Two parallel gear shafts, 40 mm apart, run in a robot's wrist. Their bearings, 32 mm outside, sit in bores of a flat aluminium face, and the last outer ring of each stack stands 0.2 mm out of it. Design one part that holds both stacks in.

The shafts pass through with 20 mm hubs. On them turn spur wheels 38 mm across, whose near sides are 7.8 mm from the bearings. Each wheel meshes with a motor's pinion, 26 mm across. Both pinions lie 24 mm to the same side of the line that joins the shafts, and each 18 mm farther out along it than its wheel. They end 6.3 mm from the bearings, and on each end a 16 mm washer and a screw head stand 6 mm higher. The surrounding pocket is 44 mm wide with round ends, 84 mm long, and opens into a round room of 30 mm about each pinion. Two M4 threads, 9 mm deep, lie midway between the shafts, 15 mm to either side of the line that joins them.

At peak torque one shaft pushes about 2 kN along its axis and the other 1 kN, either way. Everything runs in grease. Needed: 400 a year.

Both stacks must be clamped with only two screws, so the part has to be stiff. I use a flat plate of C45, 5 mm thick, laser cut, deburred and blackened. It rests on the two proud bearing rings. The screws pull it down and clamp them, with about 13 kN together against 3 kN of thrust.

The outline is a slot shape, 81 × 41 mm, with 1.5 mm to spare all round in the pocket. Two 26 mm holes clear the turning hubs by 3 mm and still cover 3 mm of each outer ring, without touching the inner one.

At 5 mm the plate stays 2.8 mm away from the spur wheels. The M4 heads are higher than that gap, but at their places they stand in the notch between the two wheels and clear the teeth by 2.5 mm. The tightest place is at the motors' pinions, whose teeth pass over the plate's edge 1.3 mm away, so it can't grow much thicker. Their washers turn 1.5 mm outside its round ends. The 4.5 mm screw holes leave 3.25 mm of metal to the edge.

CAD program (CadQuery, mm):

```python
"""Bearing keeper. Holds both gear shafts' bearings in their bores"""

import cadquery as cq

CLEARANCE = {3: 3.4, 4: 4.5, 5: 5.5, 6: 6.6, 8: 9, 10: 11}
HYPOID_OFFSET = 20
KEEPER_T, KEEPER_SPAN, PINION_WAY = 5, 30, 26

result = (
    cq.Workplane("XY")
    .slot2D(2 * HYPOID_OFFSET + 41, 41, 90)
    .pushPoints([(0, -HYPOID_OFFSET), (0, HYPOID_OFFSET)])
    .circle(PINION_WAY / 2)
    .pushPoints([(-KEEPER_SPAN / 2, 0), (KEEPER_SPAN / 2, 0)])
    .circle(CLEARANCE[4] / 2)
    .extrude(KEEPER_T)
)
```
